This is the fixed half of a seat slide, two per seat, 24,000 a year. Heights are from the surface that the rollers run on, y from the middle, x forward.

Two rollers, 21 mm across and 16 long, run on it with their axes between x -23 and 219. The moving rail has walls at y ±11.2 and flanges out to ±15.5; it must not lift out. Balls of 6 mm, centred at y ±14.2 and height 8, sit above those flanges and take up to 660 N of lift. The moving frame passes at height 23.

A locking plate, 34.4 mm wide, comes in from +y at x 109.5, heights 10.3 to 13.3, and leans on your part with up to 2,000 N fore and aft. A bar on the frame (y 12.5 to 21.5, underside at height 14) must be stopped when its rear face reaches x 155. The part lies on a flat floor that ends at x 293; a bolt head 18 mm across stands at x -59.5. It runs greased.

The rail is a channel with its lips turned in, one section throughout, so a progressive die makes it from 2 mm S420MC strip.

The lips end at y ±12, 0.8 mm from the moving walls and 3.5 mm over the flanges, so the rails stay hooked. The upper corners have an inside radius of 3.05 mm and hug the 6 mm balls, which saves a separate race.

A gap 34.7 mm wide in the +y wall lets the locking plate through, and its edges take the fore-and-aft load. Further forward a 14 mm stretch of the wall is left standing to height 20, between two 2.5 mm slits. It overlaps the bar by 6 mm and is the rear stop, with no weld near a race.

Two 5.2 mm holes on the middle line take rivets to the floor. The rear rivet's head also keeps the rollers in.

CAD program (CadQuery, mm):

```python
"""Lower rail. z = 0 is the underside of the floor, 4 below the surface that the rollers run on."""

from math import radians, tan
import cadquery as cq

BASE_T = 2
BASE_FRONT = 293
WINDOWS = ((36, 87), (92, 127), (200, 234))
RAIL_T, RAIL_R = 2, 1.6
PITCH = 13
BALL_D = 6
RACE_R = 3.05
LOWER_X = (-46, BASE_FRONT)
UPPER_Y, LIP_Y = 11.2, 12
BALL_Y, BALL_Z = UPPER_Y + BALL_D / 2, 12
LOWER_Y, LOWER_TOP = BALL_Y + BALL_D / 2 + RAIL_T, BALL_Z + BALL_D / 2 + RAIL_T
LIP_TAB, LIP_TAB_TOP = (141, 155), 24  # the rear stop: a stretch of the lip that is left standing
LOCK_HOLE = (7.6, 7.2)
RIVET_D = 5
RIVET_X, RIVET_HOLE = (-37.5, 270), RIVET_D + 0.2  # the rear one keeps the rollers from creeping out
ROD_BORE = 10.4
ROD_Y = 27.8
LATCH_X = sum(WINDOWS[1]) / 2
LATCH_T = 3
TEETH = 3
TOOTH_TAPER = 3.5
TOOTH_W = LOCK_HOLE[0] - 0.2
LATCH_W = (TEETH - 1) * PITCH + TOOTH_W + 2 * (ROD_Y - ROD_BORE / 2 - LATCH_T - UPPER_Y) * tan(radians(TOOTH_TAPER))
LATCH_PLAY = 0.25
LATCH_SILL = 10.5


def bar(y, z0, z1):
    """A bar as long as the rail, from -y to y and from z0 to z1."""
    return (
        cq.Workplane("XY", origin=(LOWER_X[0], 0, z0))
        .box(LOWER_X[1] - LOWER_X[0], 2 * y, z1 - z0, centered=(False, True, False))
    )


gap, (rear, front) = (LATCH_W + LATCH_PLAY) / 2, LIP_TAB

# the bent sheet: a rounded bar, hollowed, and open between the lips
inside = (
    bar(LOWER_Y - RAIL_T, BASE_T + RAIL_T, LOWER_TOP - RAIL_T)
    .edges("|X and <Z").fillet(RAIL_R)
    .edges("|X and >Z").fillet(RACE_R)
)
rail = (
    bar(LOWER_Y, BASE_T, LOWER_TOP)
    .edges("|X and <Z").fillet(RAIL_R + RAIL_T)
    .edges("|X and >Z").fillet(RACE_R + RAIL_T)
    .cut(inside)
    .cut(bar(LIP_Y, LOWER_TOP - RAIL_T, LOWER_TOP))
)

for x0, x1 in ((LATCH_X - gap, LATCH_X + gap), (rear - 2.5, front + 2.5)):  # gaps for the latch and for the stop tab
    rail = rail.cut(
        cq.Workplane("XY", origin=(x0, 0, LATCH_SILL))
        .box(x1 - x0, LOWER_Y, LOWER_TOP - LATCH_SILL, centered=False)
        .edges("|Y and <Z").fillet(1)
    )

tab = (
    cq.Workplane("XY", origin=(rear, LOWER_Y - RAIL_T, LATCH_SILL))
    .box(front - rear, RAIL_T, LIP_TAB_TOP - LATCH_SILL, centered=False)
    .edges("|Y and >Z").fillet(1)
)
rivet_holes = (
    cq.Workplane("XY")
    .pushPoints([(x, 0) for x in RIVET_X])
    .circle(RIVET_HOLE / 2)
    .extrude(LOWER_TOP)
)

result = rail.union(tab).cut(rivet_holes)
```
